A wall parts a laser cutter's smoky lift bay (left) from its electrics bay and carries 5 kg of units; 300 a year. With x from its left face, y from the cabinet's front and z from the ground, it meets the front wall's inside at y 1.5, the floor at z 421.5 (M4 at x 13, y 80/320/520), the deck at 778 (25 mm tubes below it at y 19/440, bearing screws at y 486/514, a 5.3 mm slot at x −11, y 205) and the rear wall's inside at y 638.5 (M4 at x 13, z 470/660), which steps back 45 at z 686–731; table lugs pass at x −4, y 53–97 and 313–357. Units (centre y/z, hole pitch; M4, but M3 for the board and the switches): laser supply 561/600, 110×221; controller 100/695, 150×90; drivers 200, 240, 280/700, 0×126; 24 V supply 360/500, 225×80; contactor 200/515, 54×0; terminals 120/545, 76×0; valve 42/510, 36×0; duct 250/600, 440×0, with a 26 mm cable hole at 420/600; board 400/690, 162×62 and 400/676; left-face switches 75/495, 11×0, and 335/760.7, 22.2×10.3 diagonal. The wall's earth lead meets an M4 stud on the right face at 92/470.

One sheet of 2 mm DC01, laser cut and bent, closes the bay and carries the units on clinch nuts. The nuts' heads stand 2 mm out on the left and still pass the table lugs by 2 mm.

- **Outline:** it follows the rear wall's step with a 0.5 mm gap, stops 0.5 mm under the deck, and is notched round the cross tubes and the bearing screws. The tube notches end at z 752, 1 mm below the tubes' undersides. If they ended level with those, at z 753, a small error in height would hold the deck off its seat.
- **Foot and rear edge:** both turn 22 mm to the right, away from the lugs, and take the M4 screws.
- **Top edge:** it needs holding only sideways. A 40 mm tab turns left at y = 205, midway between the lugs' paths, and its 5 mm pin stands in the deck's slot. It keeps the sheet from swaying into the table.
- **Cables:** a 32 mm hole behind the duct leads them to the lift bay. The duct's own hole is 6 mm smaller and keeps them off the steel edge.
- **Earth:** an M4 stud is welded to the right face before the coat, and takes the wall's earth lead.

The part in FreeCAD (millimetres):

```python
"""Partition.

x runs to the right from the cabinet's middle, so the sheet's left face, the brief's x = 0, lies at x = 325; y and z are as in the brief.
"""

import math

import FreeCAD as App
import Part
from FreeCAD import Vector

SHEET = 1.5
PLATE = 2
BRACKET = 3
CLINCH_HOLE = {3: 4.2, 4: 5.4, 5: 6.4}
DEPTH = 685
LOW_DEPTH = 640
BASE_Z = 420
STEP_Z = 686
WAIST_Z = 780
XC = -12
FLOOR_Z, DECK_Z = BASE_Z + SHEET, WAIST_Z - PLATE
STEP_TOP = STEP_Z + DEPTH - LOW_DEPTH
PARTITION_X, PARTITION_FLANGE, PARTITION_FEET, PARTITION_REAR = 325, 22, (80, 320, 520), (470, 660)
CROSS_Y = (19, 440)
CROSS_TUBE = 25
PILOT_D = 5
WELL_Y = 205
PARTITION_TOP, PARTITION_TAB = DECK_Z - 0.5, 40
PARTITION_PILOT = (PARTITION_X - 11, WELL_Y)  # a pin holds the partition's top edge to the deck, midway between the table's lugs
Z_TRAVEL = 230
Y_SHAFT_Y = 500
BEARING_BLOCK = (18, 44, 78)
SENSOR_HOLES = 11
SENSOR_GAP = 1
NOZZLE_Z = 799
PROBE_Z = NOZZLE_Z - 4
TABLE_TUBE = 25
HONEYCOMB_H = 22
LIFT_X = 305
LIFT_Y = 130
LIFT_POSTS = [(XC + i * LIFT_X, WELL_Y + j * LIFT_Y) for i, j in ((-1, -1), (1, -1), (1, 1), (-1, 1))]
BED_TOP = PROBE_Z + 3  # the honeycomb's top with the table at its upper stops: 3 above the focus probe's tip, and 1 under the nozzle
LUG_TOP = BED_TOP - HONEYCOMB_H - TABLE_TUBE
LIMIT_HOLES = (22.2, 10.3)
LIMIT_AT = (LIFT_POSTS[2][1], LUG_TOP + 9.7)  # a lug trips it 1 before the table meets its upper stops
DUCT_Z = 600
DUCT_Y0 = 20
DUCT_L = 460
DUCT_PORT_Y = 420
UNITS = {
    "Laser supply": ([(561, DUCT_Z)], (110, 221)),
    "Controller": ([(100, 695)], (150, 90)),
    "Stepper driver": ([(200, 700), (240, 700), (280, 700)], (0, 126)),
    "Motor supply": ([(360, 500)], (225, 80)),
    "Contactor": ([(200, 515)], (54, 0)),
    "Terminal strip": ([(120, 545)], (76, 0)),
    "Air valve": ([(42, 510)], (36, 0)),
    "Cable duct": ([(DUCT_Y0 + DUCT_L / 2, DUCT_Z)], (440, 0)),
}
BOARD_AT = (400, 690)
BOARD_HOLES = (162, 62)
BOARD_POST = (0, -14)
RIGHT = Vector(1, 0, 0)
LEFT = Vector(-1, 0, 0)
FRONT = Vector(0, -1, 0)
DOWN = Vector(0, 0, -1)
UP = Vector(0, 0, 1)


def grid(pitch, about=(0, 0)):
    """The corners of a hole pattern; a pitch of 0 gives a pair."""
    return sorted({(about[0] + i * pitch[0] / 2, about[1] + j * pitch[1] / 2) for i in (-1, 1) for j in (-1, 1)})


def drill(points, d, way=DOWN, depth=5):
    """Holes that start at the points and run that way."""
    return [Part.makeCylinder(d / 2, depth, Vector(*point), way) for point in points]


def block(low, high):
    size = Vector(*high) - Vector(*low)
    return Part.makeBox(size.x, size.y, size.z, Vector(*low))


def flange(a, b, inward, rise, depth, t=SHEET, root=5):
    """A flange that rises from the edge a to b of a sheet, which lies inward of that edge."""
    a, b = Vector(*a), Vector(*b)

    def point(u, v):
        return a + inward * u + rise * v

    def line(p, q):
        return Part.LineSegment(point(*p), point(*q)).toShape()

    def arc(radius):
        # both roundings of the bend share their centre
        low, middle = 2 * t - radius, 2 * t - radius * math.sqrt(0.5)
        return Part.Arc(point(low, 2 * t), point(middle, middle), point(2 * t, low)).toShape()

    profile = Part.Wire([
        line((0, depth), (0, 2 * t)),
        arc(2 * t),
        line((2 * t, 0), (root, 0)),
        line((root, 0), (root, t)),
        line((root, t), (2 * t, t)),
        arc(t),
        line((t, 2 * t), (t, depth)),
        line((t, depth), (0, depth)),
    ])
    return Part.Face(profile).extrude(b - a)


Z_SENSOR_AT = (LIFT_POSTS[1][1], LUG_TOP - BRACKET - Z_TRAVEL - SENSOR_GAP)
BOARD_SCREWS = [*grid(BOARD_HOLES), BOARD_POST]
BOARD_NUTS = [(BOARD_AT[0] + y, BOARD_AT[1] + z) for y, z in BOARD_SCREWS]
SENSOR_DROP = 22
Z_SENSOR_SCREWS = grid((SENSOR_HOLES, 0), (Z_SENSOR_AT[0], Z_SENSOR_AT[1] - SENSOR_DROP))
LIMIT_SCREWS = [(LIMIT_AT[0] + k * LIMIT_HOLES[0] / 2, LIMIT_AT[1] + k * LIMIT_HOLES[1] / 2) for k in (-1, 1)]
UNIT_SCREWS = [hole for middles, pitch in UNITS.values() for middle in middles for hole in grid(pitch, middle)]
PARTITION_SCREW_X = PARTITION_X + 13
REAR_LINE = [(LOW_DEPTH, BASE_Z), (LOW_DEPTH, STEP_Z), (DEPTH, STEP_TOP), (DEPTH, DECK_Z)]

rear, bend, gap = LOW_DEPTH - SHEET, 2 * PLATE, SHEET + 0.5
knee = [(y - gap, z + gap * math.tan(math.radians(22.5))) for y, z in REAR_LINE[1:3]]  # it follows the rear wall's step, and keeps the smoke from the electrics
top = PARTITION_TOP
tab = [PARTITION_PILOT[1] + k * PARTITION_TAB / 2 for k in (-1, 1)]

corners = [(PLATE, FLOOR_Z + bend), (rear - bend, FLOOR_Z + bend), (rear - bend, knee[0][1]), *knee, (knee[1][0], top), (PLATE, top)]
outline = Part.makePolygon([Vector(PARTITION_X, y, z) for y, z in corners + corners[:1]])
wall = Part.Face(outline).extrude(RIGHT * PLATE)

notches = [
    Part.makeBox(10, CROSS_TUBE + 2, CROSS_TUBE + 1, Vector(PARTITION_X - 5, y - CROSS_TUBE / 2 - 1, DECK_Z - CROSS_TUBE - 1))
    for y in CROSS_Y
]  # the cross tubes lie in these notches, with 1 free beside and below them
notches.append(block((PARTITION_X, 0, DECK_Z - CROSS_TUBE - 1), (PARTITION_X + PLATE, CROSS_Y[0], DECK_Z)))
notches.append(block((PARTITION_X, tab[0] - PLATE, top - 3 * PLATE), (PARTITION_X + PLATE, tab[1] + PLATE, top)))  # reliefs beside the tab
notches.append(Part.makeBox(10, BEARING_BLOCK[1], 14, Vector(PARTITION_X - 5, Y_SHAFT_Y - BEARING_BLOCK[1] / 2, DECK_Z - 7)))  # clears the screws of a bearing block
for notch in notches:
    wall = wall.cut(notch)

wall = wall.multiFuse([
    flange((PARTITION_X, PLATE, FLOOR_Z), (PARTITION_X, rear - bend, FLOOR_Z), UP, RIGHT, PARTITION_FLANGE, PLATE),
    flange((PARTITION_X, rear, FLOOR_Z + bend), (PARTITION_X, rear, STEP_Z - bend), FRONT, RIGHT, PARTITION_FLANGE, PLATE),
    flange((PARTITION_X + PLATE, tab[0], top), (PARTITION_X + PLATE, tab[1], top), DOWN, LEFT, PARTITION_FLANGE, PLATE, root=3 * PLATE),
]).removeSplitter()

holes = drill([(*PARTITION_PILOT, top)], PILOT_D, DOWN, PLATE)
holes += drill([(PARTITION_SCREW_X, y, FLOOR_Z) for y in PARTITION_FEET], CLINCH_HOLE[4], UP)
holes += drill([(PARTITION_SCREW_X, rear, z) for z in PARTITION_REAR], CLINCH_HOLE[4], FRONT, PLATE)
holes += drill([(PARTITION_X, *hole) for hole in UNIT_SCREWS], CLINCH_HOLE[4], RIGHT)
holes += drill([(PARTITION_X, *hole) for hole in BOARD_NUTS + Z_SENSOR_SCREWS + LIMIT_SCREWS], CLINCH_HOLE[3], RIGHT)
holes += drill([(PARTITION_X, DUCT_PORT_Y, DUCT_Z)], 32, RIGHT)  # the duct's smaller hole keeps the cables off this edge
wall = wall.cut(holes)

result = wall.removeSplitter()
Part.show(result)
```
